- Double gear in the middle of a robot's wheel drive: it takes a 12:50 stage in and gives a 12:48 stage out.
- It turns freely on a fixed 2 mm steel pin. Heights are counted from the motor's face.
- Driven by an acetal pinion: module 0.6, 12 teeth, shift +0.3, 18.6 mm away, teeth from 6.8 to 12.8 mm.
- Drives an acetal gear: module 0.7, 48 teeth, shift −0.3, 21 mm away, teeth from 2 to 8 mm.
- All teeth have a 20° pressure angle.
- End faces to run on: the case floor at 1.6 mm and a boss 4.6 mm across at 12.6 mm.
- Torque at motor stall: 0.28 N m, both directions (the motor's 18 mN m through 12:45 and 12:50, losses left out). Synthetic grease.
- 60,000 a year.

Both mating gears are acetal, so this one is PA6: unlike plastics wear less on each other. One injection moulding keeps the two sets of teeth in line.

The 50-tooth wheel lies from 8.5 to 12.4 mm, 0.5 mm above the gear that the small end drives. The 12-tooth end runs down to 1.8 mm. That leaves 0.2 mm of play at each end face.

The small teeth carry the most. Stall gives 0.28 N m / 4.2 mm = 67 N. Over a 6 mm face, with a form factor of 0.3, that is about 53 MPa. Moist PA6 yields at about 45 MPa, so a full stall can bend these teeth. The designer of the motor's control is therefore asked to limit its current to about 0.53 A (14.4 V at 5800 rpm makes 23.7 mN m per ampere), which holds its torque to 12.6 mN m, 70% of stall; that leaves about 37 MPa, acceptable for short stalls only; endurance has to be tested. A shift of +0.3 keeps these 12 teeth from being undercut.

The form factor of 0.3 counts on rounded roots, so those of the 12 teeth have a radius of 0.2 mm. Sharp corners would lower it to about 0.24, or 66 MPa at full stall, and the notch would come on top. The rounding ends level with the tips of the acetal gear's teeth, so they clear it.

A recess 24 mm across and 1.9 mm deep leaves a 2 mm web and a rim of about the same thickness, so the wheel cools evenly and stays round. The gate sits on a nose beside the hub, clear of the thrust boss. The bore is 2.1 mm.

CAD program (build123d, mm):

```python
"""Second gear."""

from functools import cache
from math import acos, atan2, cos, degrees, dist, pi, radians, sin, tan
from build123d import *

DRAFT = 0.6
CASE_W = 14.6
WHEEL_STAGES = [(0.5, 12, 45), (0.6, 12, 50), (0.7, 12, 48)]  # module, pinion, wheel
SHIFT = 0.3
ROOT_R = 0.2  # at the roots of the 12 teeth, which carry the most
PIN_D = 2
GEAR_SIDES = (3.6, 12.4)
GEAR_GATE = 3.6
ADD = Mode.ADD
CUT = Mode.SUBTRACT


def polar(r, angle, about=(0, 0)):
    return about[0] + r * cos(radians(angle)), about[1] + r * sin(radians(angle))


def bearing_of(a, b):
    return degrees(atan2(b[1] - a[1], b[0] - a[0]))


def discs(points, d):
    return [Face(Wire.make_circle(d / 2, Plane((x, y, 0)))) for x, y in points]


def disc(at, d):
    return discs([at], d)[0]


def wrap(circles, grow=0):
    """The outline of a band laid anticlockwise round circles (centre, radius)."""
    pairs = list(zip(circles, circles[1:] + circles[:1]))
    normals = [bearing_of(a, b) - degrees(acos((ra - rb) / dist(a, b))) for (a, ra), (b, rb) in pairs]
    edges = []
    for ((a, ra), (b, rb)), before, after in zip(pairs, normals[-1:] + normals[:-1], normals):
        sweep = (after - before) % 360
        edges.append(Edge.make_three_point_arc(*(polar(ra + grow, before + k * sweep / 2, a) for k in range(3))))
        edges.append(Edge.make_line(polar(ra + grow, after, a), polar(rb + grow, after, b)))
    return Face(Wire(edges))


def gear_outline(module, teeth, shift, rounding=0):
    """Involute teeth of 20 degrees, one of them on +x, with 0.16 module of backlash in a pair; their roots may be rounded."""
    pitch, pressure = module * teeth / 2, radians(20)
    base, tip, root = pitch * cos(pressure), pitch + module * (1 + shift), pitch - module * (1.25 - shift)
    involute = lambda a: tan(a) - a
    half = lambda r: degrees((pi / 2 + 2 * shift * tan(pressure) - 0.08) / teeth + involute(pressure) - involute(acos(min(base / r, 1))))
    start = max(base, root)
    flank = [start, (start + tip) / 2, tip]
    edges = []
    for k in range(teeth):
        a, b = 360 * k / teeth, 360 * (k + 1) / teeth
        for side in (-1, 1):
            edges.append(Edge.make_three_point_arc(*(polar(r, a + side * half(r)) for r in flank)))
            if root < base:
                edges.append(Edge.make_line(polar(root, a + side * half(base)), polar(base, a + side * half(base))))
        edges.append(Edge.make_line(polar(tip, a - half(tip)), polar(tip, a + half(tip))))
        edges.append(Edge.make_line(polar(root, a + half(start)), polar(root, b - half(start))))
    face = Face(Wire.combine(edges)[0])
    if rounding:
        face = face.fillet_2d(rounding, [v for v in face.vertices() if dist((v.X, v.Y), (0, 0)) < root + 0.01])
    return face if face.normal_at().Z > 0 else -face


def prism(outline, z0, z1, draft=DRAFT, on=Plane.XY, rounding=0):
    """The outline at z0, drawn to z1; it narrows on the way by the draft, and its far edges may be rounded."""
    solid = Solid.extrude(outline, (0, 0, z1 - z0))
    if draft:
        walls = [f for f in solid.faces() if abs(f.normal_at().Z) < 0.5]
        solid = solid.draft(walls, Plane.XY, draft if z1 > z0 else -draft)
    if rounding:
        solid = solid.fillet(rounding, solid.faces().sort_by(Axis.Z)[-1 if z1 > z0 else 0].edges())
    return on.offset(z0) * solid


def pad(outlines, z0, z1, draft=DRAFT, on=Plane.XY, mode=ADD, rounding=0):
    add([prism(o, z0, z1, draft, on, rounding) for o in (outlines if isinstance(outlines, list) else [outlines])], mode=mode)


def pocket(outlines, z0, z1, draft=DRAFT, on=Plane.XY, rounding=0):
    pad(outlines, z0, z1, draft, on, CUT, rounding)


def holes(points, d, z0, z1, on=Plane.XY):
    pocket(discs(points, d), z0, z1, 0, on)


def gated_recess(d, z0, z1, hub=5, gate=GEAR_GATE):
    """A recess round a hub that has a nose for the gate."""
    pocket(disc((0, 0), d) - wrap([((0, 0), hub / 2), ((gate, 0), 1)]), z0, z1, 0)


@cache
def make_second_gear():
    (module, _, wheel), (next_module, teeth, _) = WHEEL_STAGES[1:]
    with BuildPart() as part:
        pad(gear_outline(module, wheel, -SHIFT), 8.5, GEAR_SIDES[1], 0)
        pad(gear_outline(next_module, teeth, SHIFT, ROOT_R), 8.5, 1.8, 0)
        gated_recess(24, 10.5, GEAR_SIDES[1])
        holes([(0, 0)], PIN_D + 0.1, 0, CASE_W)
    return part.part


result = make_second_gear()
```
